The front edge of a 500 g sumo robot slides on the ring and gets under opponents. Datum: the line where this edge touches the floor.

- It lies on a hardened steel carrier, 98 mm wide and 0.46 mm thick, that slopes up at 18.5° to the floor. The carrier begins 2.2 mm behind the datum and ends at 22.2 mm.
- The shell's foot limits it to 22.5 mm behind the datum, measured up the slope. The class frame limits its width to 100 mm.
- It must lift an opponent over at least 85 mm.
- Load: 15 N downward, at worst on the edge itself.
- It wears on the ring and against other blades. Teams replace it at the ringside and set it to touch the floor.
- 120 a year, plus spares.

An edge that scrapes along the ring must be hard and thin, so the blade is laser-cut from hardened spring steel strip, 0.38 mm thick. Only the edge is ground afterwards, and the steel is oiled.

The bevel is 15° and lies on the upper side. It is 1.4 mm long and leaves the edge at the underside, where it meets the floor. The blade overhangs its carrier by 2.2 mm: 15 N there bends a 98 x 0.38 mm section with 33 N mm, about 14 MPa.

At 98 x 17.5 mm it covers the carrier's full width and leaves 15.3 mm of depth, some 1,500 mm², for thin double-sided tape. Tape lets a team set the edge to the floor and peel off a worn blade. It doesn't hold on oil, so the new blade's underside is degreased first. A 4 mm hole sits near the left end.

The bevel runs out to a bare knife edge, 98 mm long, which can cut whoever carries the robot or changes the blade. So every blade, spares too, comes with a push-on guard: a 100 mm length of springy plastic U-profile, with lips 8 mm deep that flare at the mouth. They grip a loose blade, 0.38 mm, as well as blade, tape and carrier together, about 0.9 mm, and stop short of the ramp that holds the carrier from 10.5 mm behind the edge.

The guard comes off only to degrease and set a new blade, and to fight. The bare blade is held by its rear edge and wiped away from the bevel. A worn blade is peeled loose from behind with the guard on, and the two are drawn off forward together.

CAD program (build123d, mm):

```python
"""Blade."""

from build123d import *

BLADE_W, BLADE_DEPTH, BLADE_T, BLADE_BEVEL = 98, 17.5, 0.38, 15
BLADE_HOLE_D, BLADE_HOLE_X = 4, 38.8
AHEAD = (Align.CENTER, Align.MIN)


def blade_sketch():
    with BuildSketch() as blade:
        Rectangle(BLADE_W, BLADE_DEPTH, align=AHEAD)
        with Locations((BLADE_HOLE_X, BLADE_DEPTH / 2)):
            Circle(BLADE_HOLE_D / 2, mode=Mode.SUBTRACT)
    return blade.sketch


with BuildPart() as blade:
    extrude(blade_sketch(), amount=BLADE_T)
    split(bisect_by=Plane.XY.rotated((BLADE_BEVEL, 0, 0)), keep=Keep.BOTTOM)  # a knife edge: every blade comes with a push-on guard

result = blade.part
```
